A treat thrower is cocked by this piece, which turns clockwise seen from above, pulls a spring-loaded slide 21 mm to the rear, holds it there while a treat drops and then lets it go at once. From its axis, at a datum height 0.3 mm over the slide's top, the slide's flat front face lies 7.3 mm ahead at rest and spans from 13 mm on the inner side to 2 mm on the outer side; the slide's guide rod runs on ahead of that face, its top 4 mm below the datum; a motor's 3 mm D-shaft comes down to 2.3 mm above the datum, a deck starts at 3.3 mm with a 9.8 mm hole round the axis, and fixed pads lie at 8.9 mm. The slide resists with up to 5.2 N, a jammed motor can give 0.25 N m, a home switch over the deck, straight to the outer side of the axis, needs a 4 x 2 mm magnet under it, 10.5 mm from the axis, when the slide is fully back, and 20,000 are made a year.

The slide's face must end 21 - 7.3 = 13.7 mm behind the axis, which is the crank's radius plus half its pin. I take 12 mm and a 3.4 mm pin. Just past dead centre the pin runs off the slide's outer edge, about 20 degrees on, and the spring is free.

Pin, web, hub and D-bore in one small piece suit zinc die casting, and only the M2 set screw's hole is drilled and tapped. The web is 3 mm thick and clears the deck by 0.3 mm. The hub is 8.8 mm across and stops 0.2 mm under the pads.

The pin hangs 3.6 mm down, so 3.3 mm of it bears on the slide. A jam puts 0.25 / 0.012 = 21 N on it when it stands straight beside the axis, but more toward dead centre, where the lever shrinks until only friction on the slide's face, about 0.15 at 13.7 mm, holds the crank back: 0.25 / (0.15 x 0.0137) = 122 N. About 2 mm from the pin's root, that bends it with some 63 MPa, well under the 200 MPa or so at which cast zinc yields. A 0.3 mm fillet eases the corner. The magnet's pocket opens upward, a quarter turn ahead of the pin.

The part in build123d (millimetres):

```python
"""Launch crank. It turns clockwise: its pin draws the plunger back, holds it there at dead centre while a treat drops, and lets it go 20 degrees on.
Origin on its axis, in the lower face of its web."""

from build123d import *

CUT = Mode.SUBTRACT
THRUST_PAD = 1.4
HOLDER_Z = 231
CRANK_R, CRANK_PIN, CRANK_Z, CRANK_T, CRANK_HUB, CRANK_MAGNET_R = 12, 3.4, 220.7, 3, 8.8, 10.5


def rod(start, way, d, length, d_end=None):
    plane = Plane(start, z_dir=way)
    return Solid.make_cylinder(d / 2, length, plane) if d_end is None else Solid.make_cone(d / 2, d_end / 2, length, plane)


def outline(corners, r=0.0, on=Plane.XY):
    face = Face(Wire.make_polygon([Vector(*c) for c in corners]))
    face = face if face.normal_at().Z > 0 else -face
    return on * (face.fillet_2d(r, face.vertices()) if r else face)


WORM_GRUB = 2
CRANK_MAGNET, CRANK_TOP = (-CRANK_MAGNET_R, 0), HOLDER_Z - THRUST_PAD - 0.2 - CRANK_Z
tapped = True

with BuildPart() as crank:
    with BuildSketch():
        add(outline([(2.6, 2.6), CRANK_MAGNET, (0, -CRANK_R)]))
        offset(amount=3.1)
    extrude(amount=CRANK_T, taper=1.7)
    add([rod((0, 0, CRANK_T), (0, 0, 1), CRANK_HUB + 0.15, CRANK_TOP - CRANK_T, CRANK_HUB - 0.15), rod((0, -CRANK_R, 0), (0, 0, -1), CRANK_PIN + 0.06, 3.6, CRANK_PIN - 0.14)])
    fillet([e for e in crank.edges().filter_by(GeomType.CIRCLE) if e.is_closed and -0.1 < e.center().Z < CRANK_T + 0.1], 0.3)
    with BuildSketch():   # slips on the N20's 3 mm D-shaft
        Circle(1.51)
        with Locations((2.01, 0)):
            Rectangle(2, 4, mode=CUT)
    extrude(amount=CRANK_TOP, taper=-0.6, mode=CUT)
    add(rod((*CRANK_MAGNET, CRANK_T - 2), (0, 0, 1), 4.05, 2, 4.3), mode=CUT)
    if tapped:
        add(rod((0, 0, CRANK_TOP - WORM_GRUB), (1, 0, 0), 2, 6), mode=CUT)   # M2 set screw

result = crank.part
```
